This is the foremost section of a small radio-controlled boat's removable deck. It closes the bow and points the lamps ahead. Datum: x from the centreline, y aft from the bow tip, z up from the hull's flange.

- Hull outline: 206 mm wide at y 4, 262 from y 82; its flange stands 4 mm further out.
- M3 threads in the hull at x 0 and ±91.5, y 4, and at x ±131, y 108. Their spacing scatters most across the boat.
- A sponge seal, 3.5 mm wide, runs 5.75 mm inside the outline.
- The next section is glued on at y 114. There the top is at z 42 and 142 mm wide, and the sides fall at 30°. Pins of 2 x 10 mm at x ±124, z 4.5 and x ±64, z 30.
- Lamps: one of 8 mm at x 0, z 23; three of 3 mm, 8 mm apart, about x ±95, z 14.5.
- The hull's wiring reaches z 20 from y 53 aft.
- Rain and spray. 60 a year.

Sixty a year suits printed ABS, sealed with epoxy because printed walls seep. The skin is 1.6 mm.

The top rises at 19° from the bow to meet the next section. That leaves nearly 23 mm inside at y 53, over wiring that reaches 20. The part is printed standing on its after end, the flat face that is glued, so the long slope leans only 19° from upright and its steps hardly show. The backs of the lamp seats need support, inside, and so does the flange's inner edge across the bow, which starts 100 mm above the bed and spans 190 mm. On its side it would stand 270 mm tall on the flange's 2 mm edge.

Lamps can't look straight ahead through a sloping skin. The large one sits in a boss with an upright face at y 19. The small ones sit in two recesses, 24 x 7 mm, with upright backs.

The flange is 2 mm thick and runs 9.5 mm inside the outline, past the seal's inner edge at 7.5. Its screw slots are 3.6 x 4.2 mm, longer across the boat, where the holes scatter most. Pockets above them let a key in. At y 114 a rim 5 mm deep gives the glue more than the skin's edge, and blocks hold the four pins.

The model, in FreeCAD:

```python
"""Bow deck. z counts from the boat's keels, so the hull's flange lies at z 123 (JOINT_Z). The deck is built past its seam, then cut off at y 114."""

import math
import FreeCAD as App
import Part
from FreeCAD import Vector

SIDES = (1, -1)  # port, starboard
LENGTH, BEAM, WALL = 400, 262, 2
SKIN = 1.6  # of hull, deck and well
FLANGE, FLANGE_T, FLANGE_R, JOINT_Z = 4, 2, 0.5, 123
BOW_Y = FLANGE
BOW_W, FLARE_Y, BOW_R = 206, 82, 5
SEAM_Y = 114
FORM_Y = 140  # the forms run on to here, well past the seam
LEDGE = 9.5
END_PITCH, SIDE_SCREW_Y = 91.5, 108
POCKET_FOOT_D = 7
POCKET_D = 10
FLANGE_SLOT_W, FLANGE_SLOT_L = 3.6, 4.2  # ISO 273 coarse, and longer across the beam to take up the prints' shrinkage
FLANGE_SCREWS = [(k * END_PITCH, BOW_Y) for k in (1, 0, -1)] + [(s * BEAM / 2, SIDE_SCREW_Y) for s in SIDES]
RIM_W, RIM_T = 5, 2  # gluing rims in hull and deck
DOWELS = [(124, 127.5), (64, 153)]  # x, z
DOWEL_D, DOWEL_L, DOWEL_BOSS_D = 2, 10, 7.5
GLUE_GAP, LEAD_IN = 0.1, 0.3
SKIRT_Z, DECK_Z = 130.5, 165
SIDE_SLOPE, BOW_SLOPE = 30, 19
BROW_R, DECK_R = 70, 1.5
BOSS_Y, BOSS_Z, BOSS_R, BOSS_FLANK, BOSS_BLEND = 19, 154, 6.5, 57, 7
HEADLAMP_Z = 146
HEADLAMP_D = 8
HEADLAMP_BORE = 9
HEADLAMP_Y = 28
RECESS_X, RECESS_Z, RECESS_W, RECESS_H, RECESS_Y, RECESS_BACK, RECESS_R = 95, 139, 24, 7, 42, 3, 0.5
BOW_LAMP_D, BOW_LAMP_Z, BOW_LAMP_PITCH = 3, 137.5, 8


def sin(angle):
    return math.sin(math.radians(angle))


def cos(angle):
    return math.cos(math.radians(angle))


def tan(angle):
    return math.tan(math.radians(angle))


def across(y, x=0, z=0):
    """The cross-section at y: x to port, y up; it faces the bow."""
    return App.Placement(Vector(x, y, z), App.Rotation(Vector(1, 0, 0), 90)).toMatrix()


def both_sides(half):
    return [*half, *[(-x, y) for x, y in reversed(half)]]


def prism(points, along):
    return Part.Face(Part.makePolygon([*points, points[0]])).extrude(along)


def slot(length, width, height):
    """A prism with round ends, from the XY plane up."""
    x, r = (length - width) / 2, width / 2
    outline = [
        Part.LineSegment(Vector(-x, -r, 0), Vector(x, -r, 0)),
        Part.Arc(Vector(x, -r, 0), Vector(x + r, 0, 0), Vector(x, r, 0)),
        Part.LineSegment(Vector(x, r, 0), Vector(-x, r, 0)),
        Part.Arc(Vector(-x, r, 0), Vector(-x - r, 0, 0), Vector(-x, -r, 0)),
    ]
    return Part.Face(Part.Wire([c.toShape() for c in outline])).extrude(Vector(0, 0, height))


def turned(profile):
    """A round piece about z from its half section, as (diameter, z)."""
    points = [Vector(d / 2, 0, z) for d, z in profile]
    return Part.Face(Part.makePolygon([*points, points[0]])).revolve(Vector(0, 0, 0), Vector(0, 0, 1), 360)


def merged(shape):
    """The shape with its split faces and edges made whole."""
    unify = Part.ShapeUpgrade.UnifySameDomain(shape)
    unify.build()
    return unify.shape()


def plan(inset, z, height):
    """The outline of the body at the deck joint, moved in by inset and raised to a solid."""
    flare = math.degrees(math.atan((BEAM - BOW_W) / 2 / (FLARE_Y - BOW_Y)))
    half = [(BOW_W / 2 - inset * tan(45 - flare / 2), BOW_Y + inset), (BEAM / 2 - inset, FLARE_Y + inset * tan(flare / 2)), (BEAM / 2 - inset, FORM_Y + inset)]
    block = prism([Vector(x, y, z) for x, y in both_sides(half)], Vector(0, 0, height))
    corners = [e for e in block.Edges if abs(e.CenterOfMass.y - BOW_Y - inset) < 0.01 and abs(e.CenterOfMass.x) > 1]
    return block.makeFillet(max(BOW_R - inset, 2), corners)


def flange(inner, z):
    """Either flange of the deck joint, from an inset outward; its upper edge is rounded."""
    strip = plan(-FLANGE, z, FLANGE_T)
    rim = [e for e in strip.Edges if abs(e.CenterOfMass.z - z - FLANGE_T) < 0.01 and e.BoundBox.YMin < FORM_Y - 10]
    return strip.makeFillet(FLANGE_R, rim).cut(plan(inner, z - 1, FLANGE_T + 2))


def boss(inset, y):
    """The headlamp boss: a ridge with a round crest."""
    r, centre = BOSS_R - inset, BOSS_Z - BOSS_R
    foot = (centre + r / cos(BOSS_FLANK) - SKIRT_Z) / tan(BOSS_FLANK)
    x, z = r * sin(BOSS_FLANK), centre + r * cos(BOSS_FLANK)
    outline = [
        Part.LineSegment(Vector(-foot, y, SKIRT_Z), Vector(foot, y, SKIRT_Z)),
        Part.LineSegment(Vector(foot, y, SKIRT_Z), Vector(x, y, z)),
        Part.Arc(Vector(x, y, z), Vector(0, y, centre + r), Vector(-x, y, z)),
        Part.LineSegment(Vector(-x, y, z), Vector(-foot, y, SKIRT_Z)),
    ]
    return Part.Face(Part.Wire([c.toShape() for c in outline])).extrude(Vector(0, FLARE_Y, 0))


def sheer(inset):
    """The deck seen from the side."""
    top, bow = DECK_Z - inset, SKIRT_Z - inset / cos(BOW_SLOPE)
    brow = BOW_Y + (top - bow) / tan(BOW_SLOPE)
    profile = [(LENGTH, 0), (LENGTH, top), (brow, top), (0, bow - FLANGE * tan(BOW_SLOPE)), (0, 0)]
    block = prism([Vector(-BEAM, y, z) for y, z in profile], Vector(2 * BEAM, 0, 0))
    edges = [e for e in block.Edges if abs(e.CenterOfMass.y - brow) < 0.01 and abs(e.CenterOfMass.z - top) < 0.01]
    return block.makeFillet(BROW_R - inset, edges)


def on_deck(edge):
    """Whether an edge lies on the slope of the bow."""
    c = edge.CenterOfMass
    return abs(c.z - SKIRT_Z - (c.y - BOW_Y) * tan(BOW_SLOPE)) < 0.01


def deck_form(inset):
    """The deck as one solid; with an inset, the room under it."""
    top, eave = DECK_Z - inset, SKIRT_Z - inset / cos(SIDE_SLOPE)
    edge = BEAM / 2 + FLANGE
    section = both_sides([(edge, 0), (edge, eave - FLANGE * tan(SIDE_SLOPE)), (BEAM / 2 - (top - eave) / tan(SIDE_SLOPE), top)])
    form = plan(inset, JOINT_Z - inset, DECK_Z)
    form = form.common(prism([Vector(x, 0, z) for x, z in section], Vector(0, LENGTH, 0)))
    form = form.common(sheer(inset)).removeSplitter()
    if inset:
        return form.fuse(boss(inset, HEADLAMP_Y)).removeSplitter()

    # All upper edges, but not the smooth ones of the brow
    edges = [
        e for e in form.Edges
        if e.BoundBox.ZMin > SKIRT_Z - 1
        and e.BoundBox.YMin < FORM_Y - 10
        and (abs(e.CenterOfMass.x) > 1 or e.CenterOfMass.y < BOW_Y + 1)
    ]
    form = merged(form.makeFillet(DECK_R, edges))
    form = merged(form.fuse(boss(0, BOSS_Y)))
    edges = [
        e for e in form.Edges
        if on_deck(e)
        and e.CenterOfMass.y > BOSS_Y + 1
        and abs(e.CenterOfMass.x) < 20
        and e.BoundBox.XLength < 20
    ]
    form = merged(form.makeFillet(BOSS_BLEND, edges))
    front = [f for f in form.Faces if abs(f.CenterOfMass.y - BOSS_Y) < 0.01 and isinstance(f.Surface, Part.Plane) and f.BoundBox.YLength < 0.01][0]
    form = merged(form.makeFillet(DECK_R, front.Edges))
    # The rounding of the boss's front runs out unevenly at its two feet; the wider end belongs to starboard
    return form.mirror(Vector(0, 0, 0), Vector(1, 0, 0))


def dowel_hole():
    """A hole across a seam, with a lead-in on both faces."""
    radius, end = (DOWEL_D + GLUE_GAP) / 2, (DOWEL_L + 1) / 2
    half = [(0, end), (2 * radius, end), (2 * radius, LEAD_IN)]
    return turned([*half, (2 * (radius + LEAD_IN), 0), *[(d, -z) for d, z in reversed(half)]])


def row(pitch):
    return [k * pitch for k in (-1, 0, 1)]


def deck():
    # What stands into the room
    rim = Part.makeBox(BEAM, 2 * RIM_T, DECK_Z - JOINT_Z, Vector(-BEAM / 2, SEAM_Y - RIM_T, JOINT_Z))
    fittings = [rim.cut(deck_form(RIM_W))]
    for x, z in DOWELS:  # blocks that run up and out into the skin
        for s in SIDES:
            width, length, height = DOWEL_BOSS_D + WALL, DOWEL_L + 2 * WALL, 2 * DOWEL_BOSS_D
            corner = Vector(s * (x + WALL / 2) - width / 2, SEAM_Y - length / 2, z + DOWEL_BOSS_D / 2 - height / 2)
            fittings.append(Part.makeBox(width, length, height, corner))
    for x, y in FLANGE_SCREWS:
        fittings.append(Part.makeCylinder(POCKET_D / 2 + WALL, DECK_Z - JOINT_Z, Vector(x, y, JOINT_Z - WALL)))
    for s in SIDES:  # blocks in the corners of the bow take the lamp recesses
        width, height = 2 * (RECESS_W + WALL), RECESS_H + 4 * WALL
        corner = Vector(s * (RECESS_X + RECESS_W / 2) - width / 2, RECESS_BACK, RECESS_Z + WALL - height / 2)
        block = Part.makeBox(width, RECESS_Y, height, corner)
        fittings.append(block.makeFillet(1, [e for e in block.Edges if e.BoundBox.YLength > 1]))

    body = deck_form(0)
    body = body.cut([slot(RECESS_W, RECESS_H, RECESS_Y).transformed(across(RECESS_Y, s * RECESS_X, RECESS_Z)) for s in SIDES])
    mouths = [
        e for e in body.Edges
        if on_deck(e)
        and abs(abs(e.CenterOfMass.x) - RECESS_X) < RECESS_W / 2
        and e.BoundBox.ZMin > RECESS_Z - RECESS_H / 2 - 1
        and e.BoundBox.ZMax < RECESS_Z + RECESS_H / 2 + 1
    ]
    body = body.makeFillet(RECESS_R, mouths)
    body = body.cut(deck_form(SKIN).cut(fittings))

    profile = [(POCKET_FOOT_D, 0), (POCKET_FOOT_D, FLANGE_T), (POCKET_D, SKIRT_Z - JOINT_Z + 1), (POCKET_D, DECK_Z)]
    pocket = turned([(0, 0), *profile, (0, DECK_Z)])
    body = body.cut([pocket.translated(Vector(x, y, JOINT_Z)) for x, y in FLANGE_SCREWS])
    body = merged(body.fuse(flange(LEDGE, JOINT_Z)))

    holes = []
    for x, y in FLANGE_SCREWS:
        holes.append(slot(FLANGE_SLOT_L, FLANGE_SLOT_W, 4 * FLANGE_T).translated(Vector(x, y, JOINT_Z - 2 * FLANGE_T)))
    aft = Vector(0, 1, 0)
    for side in SIDES:
        for x in row(BOW_LAMP_PITCH):
            holes.append(Part.makeCylinder((BOW_LAMP_D + GLUE_GAP) / 2, RECESS_BACK, Vector(side * RECESS_X + x, RECESS_Y, BOW_LAMP_Z), aft))
        for x, z in DOWELS:
            holes.append(dowel_hole().transformed(across(SEAM_Y, side * x, z)))
    headlamp = Vector(0, BOSS_Y, HEADLAMP_Z)
    bore = Part.makeCylinder((HEADLAMP_D + GLUE_GAP) / 2, HEADLAMP_Y - BOSS_Y + 1, headlamp, aft)
    holes.append(bore.fuse(Part.makeCylinder(HEADLAMP_BORE / 2, 4, headlamp, aft)))
    return body.cut(holes)


section = Part.makeBox(2 * BEAM, SEAM_Y + 1, 3 * DECK_Z, Vector(-BEAM, -1, -1.5 * DECK_Z))
result = merged(deck().common(section))
Part.show(result)
```
